- Datum: carriage centre (x), forks' underside (z) and the middle of the forks' shanks (y, which runs rearward); mm.
- Task: hold a small camera lift on the front of a fork carriage, in a place that repeats after removal.
- Carriage: a block with its front face at y 62, x -90 to 90, z 222 to 282. It has M8 threads at x -8 and 16, z 246, and 6 mm dowels standing out 8 at (-58, 240) and (4, 233). From z 264 upward a support stands 20 out from this face, x -25 to 25.
- Lift housing: a 50 mm square tube of stainless steel 304, wall 3, rear face at y 50, x -76 to -26, z 130 to 393, joined for good.
- Guard strip: 46 wide, lies at y 50 with screws M6 at x -8 and 16, z 207.
- A clip for the camera's lead, M4, at (-58, 196) on the rear.
- The lift pushes with up to 380 N along z, 37 ahead of the block.
- 200 a year.

The faces at y 50 and 62 leave exactly 12 mm, so a flat plate of that thickness needs no spacers. It is laser cut from S235, which is TIG welded to the stainless housing with 309L wire; plain steel wire would leave a brittle seam. The load is small: 380 N at 37 mm is 14 N m.

The outline is 98 x 86 mm. Its left edge stops 8 mm short of the housing's, which leaves a ledge for a weld. It hangs 48 mm below the carriage block, to reach the guard strip's M6 threads and the cable clip, whose screw comes from the rear where there is no block.

Two M8 clearance holes lie to the right of the housing, so a key reaches them with the lift in place. The dowel holes are reamed 6.03 mm and slip over the pins. They are blind, 9 deep, because one lies behind the housing.

The model, in CadQuery:

```python
"""Lift bracket; x and z are the brief's, but y counts from the plate's front face, the brief's y 50."""

import cadquery as cq

CLEAR = {3: 3.4, 4: 4.5, 5: 5.5, 6: 6.6, 8: 9, 10: 11, 12: 13.5}  # ISO 273 medium
DOWEL_SLIP = 0.03
BEAM_FRONT = 62
LIFT_X = -51
LIFT_W = 50
BRACKET_T, BRACKET_R = BEAM_FRONT - LIFT_W, 5
BRACKET_X, BRACKET_Z = (LIFT_X - LIFT_W / 2 + 8, 30), (174, 260)
BRACKET_SCREWS = [(-8, 246), (16, 246)]
BRACKET_DOWEL, BRACKET_DOWELS = (6, 16), [(-58, 240), (4, 233)]
BRACKET_CLIP = (-58, 196)
GUARD_SCREWS = [(-8, 207), (16, 207)]

bracket = (
    cq.Workplane("XZ")
    .moveTo(BRACKET_X[0], BRACKET_Z[0])
    .rect(BRACKET_X[1] - BRACKET_X[0], BRACKET_Z[1] - BRACKET_Z[0], centered=False)
    .extrude(-BRACKET_T)
    .edges("|Y")
    .fillet(BRACKET_R)
)
for points, d in ((BRACKET_SCREWS, CLEAR[8]), (GUARD_SCREWS, 6), ([BRACKET_CLIP], 4)):
    bracket = bracket.pushPoints(points).hole(d)

dowels = (
    cq.Workplane("XZ", origin=(0, BRACKET_T, 0))
    .pushPoints(BRACKET_DOWELS)
    .circle((BRACKET_DOWEL[0] + DOWEL_SLIP) / 2)
    .extrude(BRACKET_DOWEL[1] / 2 + 1)
)

result = bracket.cut(dowels)
```
